A winch worn on the back pulls on the wearer's leg through a flat tape. This is the drum for the tape. Datum: the bulkhead's outer face, measured outward along the axis.

- Tape: 25 × 1 mm, centred at 17 mm, building up 1.4 mm a turn. Its end is sewn in a loop round a 3 × 30 mm grooved pin. The leg's strap, also 25 × 1 mm, is sewn behind it from 7 to 27 mm beyond the roll when upright.
- Travel: 300 mm out and 80 mm in from upright, with at least one turn left on the drum. At mid-travel the tape must run at about 21.5 mm radius, to match the other leg.
- Pull: 98 N rated; the shaft can give 6.5 Nm at peak.
- A fixed bearing hub, 20 mm in diameter, stands out to 24 mm. The pull should act over its bearings.
- Shaft: 8 mm with four flats 6.4 mm apart, from 30.5 to 37.7 mm, and an M4 thread in its end. A 10 mm sleeve ends at 30.5 mm.
- It turns within a 59 mm circle, and is wet in use.
- 200 a year.

To put the pull over the bearings, the drum has to surround the hub. It is a cup, open toward the bulkhead, with its web outside the hub's end. I turn it from 6061 and anodise it against the wet.

The core's radius is 18 mm. With 3.25 turns on it when upright, about 425 mm is wound; after 300 mm has run out, 125 mm remains, just over one turn of 121 mm. Flanges of 25 mm radius stand above the full roll, which reaches 24.4 mm, and 24.9 mm where the strap's seam is wound in. They are 27 mm apart, for 1 mm of play beside the tape.

The core's wall is 1.5 mm, which leaves 6.5 mm round the hub for pin and tape. The tape leaves through a slit 2.5 mm wide. Pin and two layers measure 5 mm, so the loop jams against the wall and cannot pull through. The loaded tape turns 90° over one of the slit's edges, and a square edge can chafe it through. So the edges are rounded to 0.5 mm, inside and out, before the spool is anodised. This widens the slit's inner mouth to 3.4 mm, still less than the loop's 5 mm. The rounding runs on round the slit's ends, so the slit is 25.8 mm long: with its rounding it takes 26.8 of the 27 mm between the flanges, and the tape has 0.4 mm at each side.

The pin is held in the 3.5 mm web. A broached square, 0.06 mm over the shaft's flats, takes the torque along 7.2 mm. The boss ends 0.3 mm past the shaft, so the end screw clamps the spool on the sleeve.

The part in FreeCAD (millimetres):

```python
"""Right spool. Z points outward along the axis; the bulkhead's outer face, the brief's datum, lies at z = 66."""

import FreeCAD as App
import Part
from FreeCAD import Vector

STRAP_X, SPOOL_GAP, SPOOL_WALL, SPOOL_FLANGE_T, SPOOL_END = 83, 27, 1.5, 1.5, 104
CORE_R = {-1: 22, 1: 18}
SPOOL_R = {-1: 29, 1: 25}
SLIT_W, SLIT_SET, SPOOL_WEB, STRAP_PIN = 2.5, 2.1, 3.5, (3, 30)
SLIT_ROUND = 0.5  # radius of the slit's edges, inside and out
SHAFT_D = 8
SHAFT_FLATS = 6.4
FLAT_PLAY = 0.06
Y = Vector(0, 1, 0)
Z = Vector(0, 0, 1)


def chamfered(profile):
    """A turned profile (r, z) with its corners (r, z, chamfer) broken."""
    points = []
    for before, corner, after in zip(profile[-1:] + profile, profile, profile[1:] + profile[:1]):
        at = Vector(corner[0], corner[1], 0)
        if len(corner) > 2:
            points += [at + (Vector(p[0], p[1], 0) - at).normalize() * corner[2] for p in (before, after)]
        else:
            points.append(at)
    return [(p.x, p.y) for p in points]


def section(profile):
    """The half section of a round piece about Z."""
    points = [Vector(r, 0, z) for r, z in chamfered(profile)]
    return Part.Face(Part.makePolygon(points + points[:1]))


def drive_square(d, flats, z, height):
    square = Part.makeBox(flats, flats, height, Vector(-flats / 2, -flats / 2, z))
    return Part.makeCylinder(d / 2, height, Vector(0, 0, z)).common(square)


def slot(length, width, x, z, depth):
    """A round-ended slot along Z, running from y = 0 towards +Y."""
    r, h = width / 2, (length - width) / 2
    a, b = Vector(x - r, 0, z - h), Vector(x + r, 0, z - h)
    c, d = Vector(x + r, 0, z + h), Vector(x - r, 0, z + h)
    outline = Part.Wire([
        Part.Arc(a, Vector(x, 0, z - h - r), b).toShape(),
        Part.LineSegment(b, c).toShape(),
        Part.Arc(c, Vector(x, 0, z + h + r), d).toShape(),
        Part.LineSegment(d, a).toShape(),
    ])
    return Part.Face(outline).extrude(Y * depth)


GAP_FROM, GAP_TO = STRAP_X - SPOOL_GAP / 2, STRAP_X + SPOOL_GAP / 2


def spool_profile(side):
    core, rim, t = CORE_R[side], SPOOL_R[side], SPOOL_FLANGE_T
    return [(core - SPOOL_WALL, GAP_FROM - t, 0.3), (rim, GAP_FROM - t, 0.3), (rim, GAP_FROM, 0.3), (core, GAP_FROM), (core, GAP_TO), (rim, GAP_TO, 0.3),
            (rim, GAP_TO + t, 0.3),
            (core - 1, GAP_TO + t), (core - 1, GAP_TO + SPOOL_WEB, 0.5), (8, GAP_TO + SPOOL_WEB), (8, SPOOL_END, 0.5), (3.1, SPOOL_END), (3.1, GAP_TO),
            (core - SPOOL_WALL, GAP_TO)]


def strap_pin_at(side):
    return -SLIT_SET + 2.05, CORE_R[side] - SPOOL_WALL - 2.75


side = 1

spool = section(spool_profile(side)).revolve(Vector(0, 0, 0), Z, 360)
spool = spool.cut(drive_square(SHAFT_D + FLAT_PLAY, SHAFT_FLATS + FLAT_PLAY, GAP_TO, SPOOL_END - GAP_TO))
spool = spool.cut(slot(SPOOL_GAP - 2 * SLIT_ROUND - 0.2, SLIT_W, -SLIT_SET, STRAP_X, CORE_R[side] + 1))

# the tape turns over a long edge of the slit; the rounding of all four runs on round its ends
slit_edges = [e for e in spool.Edges
              if isinstance(e.Curve, Part.Line) and e.CenterOfMass.y > CORE_R[side] - SPOOL_WALL - 1]
spool = spool.makeFillet(SLIT_ROUND, slit_edges)

pin_top = Vector(*strap_pin_at(side), GAP_TO + SPOOL_WEB)
spool = spool.cut(Part.makeCylinder(STRAP_PIN[0] / 2, SPOOL_WEB + 1, pin_top, -Z))

result = spool
Part.show(result)
```
